- Two of these hold down the free side of a hinged, gasketed box lid; 2,400 a year.
- Datum: M5 screw axis at the shelf of a bracket on the box. "In" is towards the box; heights are above the shelf.
- Shelf: flat from 12 mm in to 6.5 mm out. Two guides, 26 mm apart about the screw, stand 6 mm high from 9 mm in to 6.5 mm out.
- Screw: pan head 9.5 mm across, driven from the lid side to 0.5 N m beyond the drag of its locking patch.
- Lid lip: 2 mm thick, edge 6 mm in, flat to 10.5 mm. Hold its top 9 mm high, whatever the torque.
- Box wall: 15.5 mm in.
- Load: the lip lifts with 41 N (estimate).
- Release: with the screw only loosened, it draws outward at least 3 mm clear of the lip, still attached, upright and square.
- Factory air, dust and splashes.

The clamp must set the lip's height and let go without losing its screw. It is a channel of 2 mm DC01, laser-cut, folded and zinc-plated; paint would wear off the sliding foot.

Both cheeks end in hooks 9 mm above the shelf, reaching 4 mm over the lip. The foot lands flat on the shelf, so extra torque does not squeeze the lid further. About its tail, 6.5 mm behind the screw, the clamp needs 41 x 16.5/6.5 = 104 N. The screw gives about 0.5/(0.2 x 0.005) = 500 N. 

A 13 x 5.5 mm slot gives the 5 mm screw 8 mm of travel, which takes the hooks 4 mm clear of the lip. A 14 mm wide toe runs 13 mm in. It closes the slot's end, so the clamp stays on its screw, and it reaches past the hooks, so a loose clamp cannot tip forward. The channel clears each guide by 0.4 mm.

CAD program (OpenSCAD, mm):

```openscad
// Clamp.

$fn = 96;
eps = 0.01;

PLATE = 2;
BEND = 1.5;
LIP_Z = 112;
SHELF_Z = 103;
BRACKET_W = 30;
GUIDE_PLAY = 0.8;
CLAMP_W = BRACKET_W - 2 * PLATE - GUIDE_PLAY;
NOSE_Z = LIP_Z - SHELF_Z;
NOSE = 10;
THROAT = 5;
TAIL = 6.5;
HOOK = 1;
CHEEK_H = 13.5;
TAIL_H = 8;
TOE = 13;
TOE_W = 14;
SLOT_W = 5.5;
SLIDE = 8;
SCREW_D = 5;
SLOT_L = SLIDE + SCREW_D;

function unit(v) = v / norm(v);
function turn(a) = a > 180 ? a - 360 : a < -180 ? a + 360 : a;

// The points of an arc of radius r that rounds corner p between its neighbours.
function corner(before, p, after, r) =
    let (
        u = unit(before - p),
        v = unit(after - p),
        half = acos(u * v) / 2,
        c = p + unit(u + v) * r / sin(half),
        from = p + u * r / tan(half) - c,
        to = p + v * r / tan(half) - c,
        start = atan2(from.y, from.x),
        sweep = turn(atan2(to.y, to.x) - start),
        n = ceil($fn * abs(sweep) / 360)
    )
    [for (i = [0 : n]) let (a = start + sweep * i / n) c + r * [cos(a), sin(a)]];

// A filled outline with a flat top and rounded bottom corners.
module trough(width, bottom, top, radius) {
    hull() {
        for (s = [-1, 1])
            translate([s * (width / 2 - radius), bottom + radius])
                circle(radius);
        translate([-width / 2, top - 1])
            square([width, 1]);
    }
}

// The section of the folded sheet.
module folded() {
    difference() {
        trough(CLAMP_W, 0, CHEEK_H, BEND + PLATE);
        trough(CLAMP_W - 2 * PLATE, PLATE, CHEEK_H + eps, BEND);
    }
}

module cheek_outline() {
    tail_top = [TAIL, TAIL_H];
    brow = [-THROAT, CHEEK_H];
    nose_top = [-NOSE, CHEEK_H];
    nose_bottom = [-NOSE, NOSE_Z];
    hook_tip = [PLATE - NOSE, NOSE_Z];
    hook_root = [PLATE + HOOK - NOSE, NOSE_Z + HOOK];
    throat_top = [-THROAT, NOSE_Z + HOOK];
    throat_bottom = [-THROAT, 0];

    polygon(concat(
        [throat_bottom, [TAIL, 0], tail_top],
        corner(tail_top, brow, nose_top, 1),
        corner(brow, nose_top, nose_bottom, 1),
        [nose_bottom, hook_tip],
        corner(hook_tip, hook_root, throat_top, 1),
        corner(hook_root, throat_top, throat_bottom, 1)
    ));
}

module toe_outline() {
    translate([-TOE / 2, 0])
        offset(r = PLATE)
            square([TOE - 2 * PLATE, TOE_W - 2 * PLATE], center = true);
}

module slot_outline() {
    translate([-SLIDE / 2, 0])
        hull()
            for (s = [-1, 1])
                translate([s * (SLOT_L - SLOT_W) / 2, 0])
                    circle(d = SLOT_W);
}

difference() {
    union() {
        intersection() {
            rotate([90, 0, 90])
                linear_extrude(height = 2 * TOE, center = true)
                    folded();
            rotate([90, 0, 0])
                linear_extrude(height = 2 * CLAMP_W, center = true)
                    cheek_outline();
        }
        linear_extrude(height = PLATE)
            toe_outline();
    }
    translate([0, 0, -eps])
        linear_extrude(height = PLATE + 2 * eps)
            slot_outline();
}
```
